Background: a chilled food box hangs between the posts of a kitchen cabinet, carried at its left and right ends. Box and food weigh 250 N. One part is needed for each end, 100 a year, preferably the same for both.

Requirements, from the posts' inner face and the box's underside:
- Two posts take one M4 screw each, 103 mm apart and 18 mm below the box.
- The box's end is 43.5 mm from the posts. It has two M4 threads in its underside, 55.5 mm from the posts and 80 mm apart, centred between the post screws.
- The box is lifted in from the front and must be able to rest before it is screwed down.
- Food funnels hang under the box from 71 mm inward. A rack stands 40 mm below it.
- The frame is welded, so the holes need play.
- Hidden from view; some condensation.

An angle does it: one leg on the posts, the other as a ledge for the box to rest on. It is cut from 2 mm galvanised sheet and folded once. Zinc is enough for a hidden place with some damp.

The ledge is 66 mm wide, which carries it past the box's threads and leaves 5 mm to the funnels. The leg hangs down 30 mm, enough for screws 18 mm below the box and still 10 mm above the rack.

Each bracket carries 125 N. Taken at the box's screws, 54.5 mm from the middle of the leg's sheet, that bends the leg hardest across its two screw holes, where 118 mm of 2 mm sheet are left: 125 × 54.5 / 78.7 = 87 MPa, below the 140 MPa or more at which this steel yields.

The post holes are 4.5 mm and the box holes 5.5 mm, so the box can be shifted to suit the frame. The holes are symmetrical about the middle, so one part fits either end.

CAD program (build123d, mm):

```python
"""Cold bracket."""

from build123d import *

HALF = 457
UPPER_DEPTH = 335
DOOR_TOP = 2072
SKIN = 1.5
GLASS = 4
INSIDE = HALF - SKIN
FLAT_THICK = 15
OPENING = INSIDE - FLAT_THICK  # half the width between the front posts
MID_POST_Y = -175
TRAY_T = 2
DOOR_T = 13.5
PLATE_BACK = 39.5
UPPER_BACK = GLASS + DOOR_T - UPPER_DEPTH
COLD_Z = (1777, DOOR_TOP)
COLD_SCREW_Z = 1759
COLD_SCREWS = [(x, y) for x in (-385, 385) for y in (-266.5, -186.5)]
LEFT = (-1, 0, 0)
RIGHT = (1, 0, 0)
BACK = (0, 1, 0)
DOWN = (0, 0, -1)
UP = (0, 0, 1)
CUT = Mode.SUBTRACT
ON = (Align.CENTER, Align.CENTER, Align.MIN)


def spot(at, z=UP, x=None):
    """The place whose z axis (and x axis) point as given."""
    return Plane(at, x_dir=x or (RIGHT if z[0] == 0 else BACK), z_dir=z).location


def front(y):
    return Plane.XZ.offset(-y)  # drawn in x and z, built forward


def about(middle, half):
    return middle - half, middle + half


def outline(points, plane=Plane.XY):
    """A face through the points; a third number rounds that corner."""
    with BuildSketch(plane) as sketch:
        Polygon(*[p[:2] for p in points], align=None)
        for u, v, radius in (p for p in points if len(p) == 3):
            fillet(sketch.vertices().sort_by_distance((u, v, 0))[0], radius)
    return sketch.sketch


def strip(line, t, radius):
    """Outline of a sheet t thick that lies left of a line, with this radius inside each bend."""
    ways = [(Vector(b) - Vector(a)).normalized() for a, b in zip(line, line[1:])]
    near, far = [], []
    for point, a, b in zip(line, ways[:1] + ways, ways + ways[-1:]):
        across = Vector(point) + Vector(-a.Y - b.Y, a.X + b.X) * (t / (1 + a.dot(b)))
        turn = a.cross(b).Z
        radii = [(), ()] if abs(turn) < 1e-9 else [(radius + t,), (radius,)][::1 if turn > 0 else -1]
        near.append((*point, *radii[0]))
        far.append((across.X, across.Y, *radii[1]))
    return near + far[::-1]


def slab(plane, points, thick, mode=Mode.ADD, taper=0):
    face = outline(points, plane).face()
    extrude(face if face.normal_at().dot(plane.z_dir) * thick > 0 else -face, abs(thick), taper=taper, mode=mode)


def rods(points, way, d, length, mode=Mode.ADD):
    with Locations(*[spot(p, way) for p in points]):
        Cylinder(d / 2, length, align=ON, mode=mode)


def holes(points, way, d, depth):
    rods(points, way, d, depth, CUT)


RACK_SCREW_Y = (UPPER_BACK + PLATE_BACK, MID_POST_Y)

half = (RACK_SCREW_Y[1] - RACK_SCREW_Y[0]) / 2
with BuildPart() as bracket:
    slab(front(half + 12), strip([(0, -30), (0, 0), (-66, 0)], TRAY_T, TRAY_T), 2 * half + 24)
    holes([(0, y, COLD_SCREW_Z - COLD_Z[0]) for y in about(0, half)], LEFT, 4.5, TRAY_T)
    holes([(x - OPENING, y - sum(RACK_SCREW_Y) / 2, 0) for x, y in COLD_SCREWS if x > 0], DOWN, 5.5, TRAY_T)

result = bracket.part
```
